An adhesive sealing film for laboratory plates needs a cover that protects it in the stack and is stripped off by gloved hands just before use.

The film measures 137.5 x 80 mm, with a bending stiffness of 213 N·mm² over its 80 mm width. Its acrylic adhesive is centred, 117.5 mm long and the full 80 mm wide, so 10 mm at each end is dry. The user bends a dry end of the film away and pulls the cover back at about 135°. The cover must bend more easily than the film, and come off at a pull of less than 0.5 N. It must leave no fibres behind, and be easy to tell from the clear film.

In the stack, the next film lies on the cover's back and has to slide off freely. The cover may take up 0.19 mm of height. The film comes as a web 137.5 mm wide and is cut straight across every 80 mm. We use 5,000,000 covers a year.

Polyester film sheds no fibres, as paper might, and a milky white grade shows which layer to strip. A cured silicone coat on the adhesive side gives the easy release, at about 0.3 N. The back stays plain and dry, so the next film slides on it.

The thickness decides which layer bends more easily. At 0.125 mm and 4,000 MPa, the stiffness is 4,000 × 80 × 0.125³/12 = 52 N·mm², a quarter of the film's. At a pull of 0.3 N it rolls back at a radius of about √(52/(2 × 0.3 × 1.71)) = 7 mm. Using the full 0.19 mm would raise the stiffness to 183 N·mm², almost the film's own.

The outline is the film's, 137.5 x 80 mm, because one die stroke cuts both. It has no slit: its ends already lie free over the 10 mm dry strips, so there is an edge to pinch at either end, and it comes away in one piece.

The part in OpenSCAD (millimetres):

```openscad
// Liner. The backing, unbroken from end to end; it lies free over both tabs, where the peel starts.

$fn = 96;

sheet_l = 137.5;
sheet_w = 80;  // spans the 63 of 96 wells and the 67.5 of 384 wells on an ANSI/SLAS plate
liner_t = 0.125;

translate([-sheet_w / 2, -sheet_l / 2, 0])
    cube([sheet_w, sheet_l, liner_t]);
```
